- Holds a drone's folding arm in its frame: 6,000 a year.
- Datum O: the arm's axis at the frame; x outward along the arm, y toward the fold side, z up.
- Frame window: 44.5 mm high at O, narrowing inward by 0.6 degrees above and below. Along the body, which lies 52 degrees from the arm, it runs from 35.5 mm on the fold side to 23.7 mm on the other; 63 mm deep.
- Steel bushes, 10 mm, come through both skins: at the pivot (−11, 21) to z = ±17, and for M5 bolts at (−11, −22) and (−26, −22) to z = ±19. Positions scatter by 0.08 mm.
- Arm: a tongue 31.5 mm high with washers, swinging 124 degrees toward +y. Its end face, 44.8 mm across, butts at x = 14.
- A union nut M48 x 2 reaches back to x = 2.
- Cables need a bore over 31 mm.
- 115 N m of vertical bending, reversing; wet, dusty.

Reversing bending on a thread rules out plastic. A C section open toward the fold side suits an extrusion in 6061-T6: saw it, turn the spigot, mill the two tapered faces.

The slot is 32 mm high and leaves the tongue 0.5 mm. It runs on through the spigot, so the arm can swing out sideways; the thread is interrupted there. The 32 mm bore passes the cables. The spigot ends at x = 14 as the arm's butt face, and a 3 mm relief lets the nut's thread run home.

The fork stands 0.2 mm clear of each skin, so the M5 bolts clamp it on steel bushes and not on nylon. The pivot holes are reamed to 10 mm and locate it. The bolts' bushes sit in 10.2 mm seats, because three close fits would fight over the 0.08 mm scatter. Their floors, at z = ±19, take the clamping. With 115 N m over about 49 mm between skins, each skin takes 2.3 kN. Outside the seats, the cheeks stay over 5.5 mm thick.

The part in build123d (millimetres):

```python
"""Hinge fork. A length of C section with a threaded spigot for the collar, a reamed hole for the pivot's bushes, and a seat for a bush at both ends of each bolt"""

import math
from build123d import *

ARM_ANGLE = 52  # off the centre line
WING = (160.5, 156)  # where an arm's axis leaves the frame
PIVOT = (-11, 21)
FORK_BOLTS = [(-11, -22), (-26, -22)]  # M5, tightened to 7 N m once the pivot's bushes are in
FORK_PAD = 1.5
BUSH_D = 10
BUSH_LONG = 8
BUSH_SEAT_D = 10.2  # the bolts' bushes have room in the fork, so that the pivot is its only close fit with the frame
FORK_ROOM = 0.2  # to each skin, so that those bushes seat before the nylon meets the fork
FORK_HALF = 29
FORK_GAP = 16
FORK_BACK = 26.5
FORK_MITRE = 18
SPIGOT_D, SPIGOT_PITCH, SPIGOT_RELIEF, SPIGOT_LONG = 48, 2, 3, 14  # thread M48 x 2
DRAFT = 0.7
WINDOW_Y = 93
WINDOW_HALF = 21.6
WINDOW_DRAFT = 0.6
PLATE_HALF = 25.5
PAD_HALF = PLATE_HALF + FORK_PAD
BUSH_SEAT = PAD_HALF - BUSH_LONG


def tan(degrees):
    return math.tan(math.radians(degrees))


def rect(x0, x1, y0, y1):
    return [(x0, y0), (x1, y0), (x1, y1), (x0, y1)]


def inset(points, by):
    """The outline moved inward, with sharp corners."""
    ring = [Vector(p) for p in points]
    turn = math.copysign(1, sum(a.cross(b).Z for a, b in zip(ring, ring[1:] + ring[:1])))
    inward = [Vector(0, 0, turn).cross(b - a).normalized() for a, b in zip(ring, ring[1:] + ring[:1])]
    moved = [p + (m + n) * (by / (1 + m.dot(n))) for p, m, n in zip(ring, inward[-1:] + inward, inward)]
    return [(p.X, p.Y) for p in moved]


def outline(points, plane=Plane.XY):
    return Face(Wire.make_polygon([plane.from_local_coords(p) for p in points]))


def skinned(lower, upper):
    """The solid with flat faces between two rings of corners."""
    sides = [outline([lower[k - 1], lower[k], upper[k], upper[k - 1]]) for k in range(len(lower))]
    return Solid(Shell([outline(lower), outline(upper), *sides])).fix()


def prism(points, z0, z1, draft=0.0, at=None, plane=Plane.XY):
    """An outline, true at the height at, whose walls lean in by the draft as z rises."""
    at = z0 if at is None else at
    return skinned(*([tuple(plane.from_local_coords((*p, z))) for p in inset(points, (z - at) * tan(draft))] for z in (z0, z1)))


def rod(d, start, end, d_end=None):
    """A cylinder or cone between two points."""
    way = Vector(end) - Vector(start)
    plane = Plane(origin=start, z_dir=way)
    return Solid.make_cone(d / 2, d_end / 2, way.length, plane) if d_end and d_end != d else Solid.make_cylinder(d / 2, way.length, plane)


def post(at, root, tip, d, draft=DRAFT):
    """An upright boss or core pin, d across at its tip."""
    return rod(d + 2 * abs(tip - root) * tan(draft), (*at[:2], root), (*at[:2], tip), d)


def pin(at, z0, z1, d):
    return post(at, z0, z1, d, 0)


def fork_half(x, y):
    """Half the fork's height: it is tapered like the window in the frame."""
    out = WING[1] + x * math.sin(math.radians(ARM_ANGLE)) + y * math.cos(math.radians(ARM_ANGLE))
    return WINDOW_HALF - FORK_ROOM + (out - WINDOW_Y) * tan(WINDOW_DRAFT)


def spigot_profile():
    """From its end to its shoulder, as (radius, x)."""
    r, neck = SPIGOT_D / 2, SPIGOT_D / 2 - 0.7 * SPIGOT_PITCH
    return [(r - 1.3, SPIGOT_LONG), (r, SPIGOT_LONG - 1.3), (r, SPIGOT_RELIEF), (neck, SPIGOT_RELIEF), (neck, 0)]


back = lambda y: -FORK_BACK + y * tan(FORK_MITRE)
plan = [(back(-FORK_HALF), -FORK_HALF), (0, -FORK_HALF), (0, FORK_HALF), (back(FORK_HALF), FORK_HALF)]
with BuildPart() as fork:
    add(skinned(*([(x, y, way * fork_half(x, y)) for x, y in plan] for way in (-1, 1))))
    revolve(outline([(0, 0), (SPIGOT_LONG, 0), *((x, r) for r, x in spigot_profile())]), Axis.X)
    add([rod(2 * FORK_GAP, (-50, 0, 0), (20, 0, 0)), prism(rect(-50, 20, 0, 40), -FORK_GAP, FORK_GAP)], mode=Mode.SUBTRACT)
    add([pin(PIVOT, -30, 30, BUSH_D), *(pin(p, -30, 30, 5.2) for p in FORK_BOLTS)], mode=Mode.SUBTRACT)
    add([pin(p, way * BUSH_SEAT, way * 30, BUSH_SEAT_D) for p in FORK_BOLTS for way in (-1, 1)], mode=Mode.SUBTRACT)

result = fork.part
```
